- Moving plate of a microscope's focus drive: joins the rail carriage, the lifting nut and the arm that carries the objectives.
- Datum: middle of the carriage's upright mounting face, at the focus position.
- Carriage: four M3 threads, 15 across by 10 high, 3 deep.
- Nut: a bronze block, 20 wide and 12 high, on the carriage's side of the plate; seen from that side, 35 to the right and 64 below, with two M3 threads 14 apart.
- Arm: its end meets the plate's front, 38 below, with two M4 threads 36 apart.
- Arm and objectives weigh 1.4 kg, centred 75 in front of the plate.
- Travel: 1 up, 9 down. The stage is 43 above the datum, the stand's deck 86 below.
- Dark surfaces, since it stands near the light path.
- Yearly need: 250.

This is a flat plate with three sets of holes, so I mill it from 6061 plate and anodise it black.

The load is 14 N x 75 mm, about 1 N m. In a section 92 wide and 8 thick that bends with 6 x 1,000 / (92 x 8²) = 1 MPa. Strength is no issue; the 8 mm gives depth for sunk heads and a stiff seat.

The plate is 117 high. It ends 41 above the datum and 76 below, which leaves 1 mm to stage and deck at either end of travel. At 92 wide it backs the whole nut on the right; it is as wide on the left.

The arm's screws come from behind, with their heads sunk flush. The carriage's screws come from the front, so the finished slide can be fitted to the rail last. The nut's two holes are plain clearance holes.

CAD program (CadQuery, mm):

```python
"""Focus slide.

Drawn where it stands in the microscope: the brief's datum is at (0, -62, 254), z is up, and the plate's front faces +y.
"""

import cadquery as cq

CLEAR = {2: 2.4, 2.5: 2.9, 3: 3.4, 4: 4.5, 5: 5.5, 6: 6.6}  # ISO 273 medium
BLOCK_TOP = 10
BLOCK_HOLES = (10, 15)
DECK_Z = 168
POST_Y = (-88, -72)
FOCUS_RANGE = (-9, 1)
FOCUS_RAIL_Z = 250
SLIDE_T = 8
ARM_Z = (210, 222)
LIFT_X = 35
LIFT_NUT_W = 20
LIFT_NUT_Z = (184, 196)
LIFT_NUT_SCREWS = 14
STAGE_Z = (297, 315)
SLIDE_Y = POST_Y[1] + BLOCK_TOP

slide_z = (DECK_Z - FOCUS_RANGE[0] + 1, STAGE_Z[0] - FOCUS_RANGE[1] - 1)
back = cq.Workplane("XZ", origin=(0, SLIDE_Y, 0))
front = cq.Workplane("ZX", origin=(0, SLIDE_Y + SLIDE_T, FOCUS_RAIL_Z + 4))

# the plate
slide = (
    back.moveTo(0, sum(slide_z) / 2)
    .rect(2 * LIFT_X + LIFT_NUT_W + 2, slide_z[1] - slide_z[0])
    .extrude(-SLIDE_T)
    .edges("|Y")
    .fillet(4)
)

# slide holes, sunk from the front
slide = (
    slide.copyWorkplane(front)
    .rarray(*BLOCK_HOLES, 2, 2)
    .cboreHole(CLEAR[3], 6, 2.5)
)

# nut holes
slide = (
    slide.copyWorkplane(back)
    .pushPoints([(LIFT_X + x, sum(LIFT_NUT_Z) / 2) for x in (-LIFT_NUT_SCREWS / 2, LIFT_NUT_SCREWS / 2)])
    .hole(CLEAR[3])
)

# arm holes, sunk from the back
slide = (
    slide.copyWorkplane(back)
    .pushPoints([(x, sum(ARM_Z) / 2) for x in (-18, 18)])
    .cboreHole(CLEAR[4], 8, 4)
)

result = slide
```
